- The palm of a prosthetic hand is a hard plastic shell. This piece keeps a held object from sliding on it.
- It is glued into a flat-floored recess of 34.3 x 15.3 mm with corners of 5.15 mm radius.
- The palm's surface slopes: the recess is about 0.9 mm deep along its wrist edge and 0.5 mm along its finger edge.
- The hand carries up to 1.5 kg. Objects press on the pad and drag across it; skin grease and household dirt get on it.
- Dry, indoor use. It should be cheap to renew.
- 50 a year.

The recess settles the outline, so what remains is material and thickness. I take nitrile rubber, which grips and stands up to grease.

At 1 mm thick the pad stands only about 0.1 mm proud along the wrist edge, where a higher edge would catch, and about 0.5 mm toward the fingers, where objects are pressed against it. A flat piece of even thickness can be cut from sheet by laser, so it needs no mould and a spare costs little.

The outline is 34 x 15 mm with 5 mm corners. That leaves 0.15 mm all round, enough to drop it in without stretching it. The glue takes the drag, and the recess's edge shields the glue from being peeled.

CAD program (CadQuery, mm):

```python
"""Palm pad."""

import cadquery as cq

PALM_PAD = (-7, 55.5, 34, 15, 5)
PALM_PAD_T = 1

width, height, r = PALM_PAD[2:]

result = (
    cq.Workplane("XY")
    .rect(width, height)
    .extrude(PALM_PAD_T)
    .edges("|Z")
    .fillet(r)
)
```
